Crews open the battery hatch on our drone after every flight, with bare hands. At the hatch's rear end, one M4 x 16 thumb screw with a flat 16 mm head goes down through the hatch into a threaded catch on the bulkhead. The hatch is a formed plastic shell only 1 mm thick, with a 12.5 mm hole there. The catch's top face is 9 mm below the hatch's outer surface.

We need something fixed to the hatch at that hole so that tightening the screw never bends or cracks the shell. Hand tightening gives up to about 600 N; the air tries to lift this end with about 11 N. At least 5 mm of the screw should reach the catch's thread. Outdoors, 150 a year.

The clamping force should run from the screw's head to the catch without touching the shell. A solid post through the hole does that.

- The post is 12 mm across and 10 mm high. It stands on the catch and ends 1 mm above the hatch, so the 16 mm head presses on the post and clears the shell.
- At 600 N the ring between 12 mm and the 4.5 mm bore sees 600 / 97 = 6 MPa, which is little for PA12.
- 6 mm of the screw is left for the catch's thread.
- Under the shell the post widens to 15 mm. That shoulder is bonded to the inner face and carries the 11 N of lift. Its top follows the hatch's curve, with 0.1 mm for glue.

I print it from nylon powder, because the curved shoulder comes free and the part is too small and too few to repay a mould.

The part in build123d (millimetres):

```python
"""Rear hatch boss, in the frame of the pod, the drone's body that the hatch closes: y runs forward and z up.
The screw's axis is at x = 0, y = 141, and the catch's top face is at z = 107.5."""

import math
from build123d import *

SUB = Mode.SUBTRACT
GLUE = 0.1  # bond line
PLY = 4
THICK_PLY = 6
POD_ROWS = ((-272, 32, -15, 47), (-258, 53, -37, 69), (-235, 67, -53, 84), (-200, 78, -66, 95), (-100, 91, -82, 106), (50, 95, -87, 112), (250, 96, -87, 120), (400, 94, -87, 118))
NOSE_TIP_Y, NOSE_TIP_Z = 634, -20
POD_FULL, POD_DRAFT = 0.69, 0.04
POD_SKIN = 1.0
FIREWALL_Y = -200
HATCH_Y = 125
NOSE_Y = 480
PUSHER_Z = 15
HATCH_FRAME = (HATCH_Y - 2, HATCH_Y - 2 + THICK_PLY)  # the hatch bulkhead's faces
CATCH_REACH = 12
HATCH_SCREWS = (HATCH_FRAME[1] + CATCH_REACH, NOSE_Y - PLY - CATCH_REACH)
HATCH_SEATS = (117.5, 114)
HATCH_BOSS = 10


def round_bar(start, end, d, mode=Mode.ADD):
    start, end = Vector(start), Vector(end)
    with Locations(Plane((start + end) / 2, z_dir=end - start).location):
        Cylinder(d / 2, (end - start).length, mode=mode)


def post(d, z0, z1, x=0, y=0, mode=Mode.ADD):
    round_bar((x, y, z0), (x, y, z1), d, mode)


def smooth(rows, x):
    """A row at x, on curves that pass through the given rows and don't overshoot them."""
    rates = [[(v - u) / (b[0] - a[0]) for u, v in zip(a, b)] for a, b in zip(rows, rows[1:])]
    slopes = [rates[0], *([2 * p * q / (p + q) if p * q > 0 else 0 for p, q in zip(a, b)] for a, b in zip(rates, rates[1:])), [0] * len(rows[0])]
    k = min(max(sum(row[0] <= x for row in rows) - 1, 0), len(rows) - 2)
    h = rows[k + 1][0] - rows[k][0]
    t = (x - rows[k][0]) / h
    return [(1 + 2 * t) * (1 - t) ** 2 * a + t * (1 - t) ** 2 * h * p + t * t * (3 - 2 * t) * b + t * t * (t - 1) * h * q for a, b, p, q in zip(rows[k], rows[k + 1], slopes[k], slopes[k + 1])][1:]


def steps(start, end, count):
    return [start + (end - start) * k / count for k in range(count + 1)]


def face_of(*runs):
    """A face bounded by runs of points: two make a line, four a cubic."""
    return Face(Wire([Edge.make_line(*run) if len(run) == 2 else Edge.make_bezier(*map(Vector, run)) for run in runs]))


def lofted(faces, ruled=False):
    return Solid.make_loft([face.outer_wire() for face in faces], ruled)


def pod_row(y, inset=0):
    """Half width, bottom, top and widest level of the pod at y."""
    y0, half, bottom, top = POD_ROWS[-1]
    if y > y0:
        round_off = math.sqrt(max(1 - ((y - y0) / (NOSE_TIP_Y - inset - y0)) ** 2, 0))
        droop = NOSE_TIP_Z * (max(y - NOSE_Y - 10, 0) / (NOSE_TIP_Y - inset - NOSE_Y - 10)) ** 2
        return (half - inset) * round_off, NOSE_TIP_Z + (bottom + inset - NOSE_TIP_Z) * round_off, NOSE_TIP_Z + (top - inset - NOSE_TIP_Z) * round_off**1.1, droop
    here, ahead = smooth(POD_ROWS, y), smooth(POD_ROWS, y + 0.1)
    rise = PUSHER_Z * (max(FIREWALL_Y - 10 - y, 0) / (FIREWALL_Y - 10 - POD_ROWS[0][0])) ** 2
    return (*(a - way * inset * math.hypot(1, (b - a) / 0.1) for a, b, way in zip(here, ahead, (1, -1, 1))), rise)


def quarter(half, end, mid):
    high = (end - mid) * POD_FULL
    return [(half, mid), (half - POD_DRAFT * min(abs(high), half), mid + high), (half * POD_FULL, end), (0, end)]


def pod_section(row, half=0, skirt=0):
    """The pod's outline in the plane (x, z). half: 1 or -1 gives only the upper or lower half, which a skirt carries on past the widest level."""
    width, bottom, top, mid = row
    arch = lambda end: [quarter(width, end, mid), [(-x, z) for x, z in quarter(width, end, mid)[::-1]]]
    if not half:
        return face_of(*arch(top), *[run[::-1] for run in arch(bottom)[::-1]])
    rim = [(-width, mid), *([(-width - skirt / 10, -half * skirt), (width + skirt / 10, -half * skirt)] if skirt else []), (width, mid)]
    return face_of(*arch(top if half > 0 else bottom), *zip(rim, rim[1:]))


def pod_body(ys, inset=0, half=0, skirt=0):
    return lofted([Plane.XZ.offset(-y) * pod_section(pod_row(y, inset), half, skirt) for y in ys])


y = HATCH_SCREWS[0]
seat = HATCH_SEATS[0]

with BuildPart() as boss:
    post(15, seat - HATCH_BOSS, seat, y=y)
    add(pod_body(steps(y - 20, y + 20, 4), POD_SKIN + GLUE, 1), mode=Mode.INTERSECT)
    post(12, seat - HATCH_BOSS, seat, y=y)
    post(4.5, seat - HATCH_BOSS, seat, y=y, mode=SUB)

result = boss.part
```
